- Channelled body of a liquid cold plate. Coolant in it gives up at least 200 W to Peltier modules on both faces, in a chiller that is carried by hand.
- Datum: centre of the finished plate, 15 mm thick with its lid; y toward the front.
- Lid: 92 x 104 x 2.5 mm, joined permanently at z 5.
- Modules: 40 x 40 mm at (±22.5, ±22.5). Four press on the underside at z -7 and four on the lid, at 1.4 MPa.
- Hose barbs: shanks 7.92 mm across and 6 mm long, in the rear edge at x ±22.5, z -1.
- Sensors: M4 studs 6 mm long, in the front edge at x ±22.5, z -1.
- M4 clamp screws pass at x ±50 and mustn't touch.
- Coolant: water or water-glycol with corrosion inhibitor, 5 to 45 C, 1 to 3 l/min, 1.2 bar.
- 3,000 a year.

Heat leaves through both faces, so the channel has to run close to both. I mill it 9.5 mm deep into a 12.5 mm body of 6061 aluminium. Copper would weigh three times as much. The lid and barbs are brazed on, and the assembly is then aged to about 170 MPa yield.

The channel is 6 mm wide and winds back and forth under the modules, about 0.6 m in all. A last run along one side brings it back to the rear edge, where both barbs sit. At 1 l/min the coolant moves at 16,700 / 57 = 290 mm/s.

Lands of 4.5 mm between the passes carry the clamping force and give the braze its width. The floor under a module is 2.5 mm thick and sees 1.4 x 6² / (2 x 2.5²) = 4 MPa.

Four seats, 40.4 mm square and 0.5 mm deep, locate the lower modules. A cutter leaves round corners, so each corner has a 6 mm relief. The sensor holes stop 2.75 mm short of the channel.

The model, in CadQuery:

```python
"""Cold plate."""

import cadquery as cq

SIDES = (-1, 1)
PLATE_W, PLATE_L, PLATE_T, LID_T = 92, 104, 15, 2.5
SEAT, SEAT_DEEP, RELIEF_D = 40.4, 0.5, 6
CHANNEL_W, CHANNEL_DEEP, CHANNEL_PITCH, CHANNEL_X, CHANNEL_R, PASSES = 6, 9.5, 10.5, 38, 5, 8
MODULE_PITCH = 45
BARB_Z = -1
SOCKET_D = 8
SOCKET_L = 6
PLATE_PORTS = [(s * MODULE_PITCH / 2, 0) for s in SIDES]  # barbs in the rear edge, thermistor and cut-out in the front one


def channel_path():
    """Corners of the serpentine, from the inlet to the outlet."""
    rows, port = [(k - (PASSES - 1) / 2) * CHANNEL_PITCH for k in range(PASSES)], MODULE_PITCH / 2
    path = [(-port, rows[0]), (-CHANNEL_X, rows[0])]
    for k, y in enumerate(rows[1:]):
        path += [(-CHANNEL_X, y), (CHANNEL_X - CHANNEL_PITCH, y)][::-1 if k % 2 else 1]
    return [(-port, rows[0] - 7), *path[:-1], (CHANNEL_X, rows[-1]), (CHANNEL_X, rows[0]), (port, rows[0]), (port, rows[0] - 7)]


def seats():
    """Four flat seats that locate the modules, with relieved corners."""
    seat = (
        cq.Sketch()
        .rect(SEAT, SEAT)
        .rarray(SEAT - 4, SEAT - 4, 2, 2)
        .circle(RELIEF_D / 2)
        .reset()
        .clean()
    )
    return (
        cq.Workplane("XY", origin=(0, 0, -PLATE_T / 2))
        .rarray(MODULE_PITCH, MODULE_PITCH, 2, 2)
        .placeSketch(seat)
        .extrude(SEAT_DEEP)
    )


top = PLATE_T / 2 - LID_T
plate = cq.Workplane("XY", origin=(0, 0, top)).rect(PLATE_W, PLATE_L).extrude(LID_T - PLATE_T)

centreline = cq.Wire.makePolygon([cq.Vector(x, y, top) for x, y in channel_path()]).fillet(CHANNEL_R)
channel = (
    cq.Workplane("XY", origin=(0, 0, top))
    .newObject(centreline.offset2D(CHANNEL_W / 2))
    .toPending()
    .extrude(-CHANNEL_DEEP)
)
plate = plate.cut(channel)

sockets = (
    cq.Workplane("XZ", origin=(0, -PLATE_L / 2, BARB_Z))
    .pushPoints(PLATE_PORTS)
    .circle(SOCKET_D / 2)
    .extrude(-(SOCKET_L + 2))
)
plate = plate.cut(sockets)

for d, depth in ((4, 7.5), (3.3, 9.5)):
    holes = (
        cq.Workplane("XZ", origin=(0, PLATE_L / 2, BARB_Z))
        .pushPoints(PLATE_PORTS)
        .circle(d / 2)
        .extrude(depth)
    )
    plate = plate.cut(holes)

result = plate.cut(seats())
```
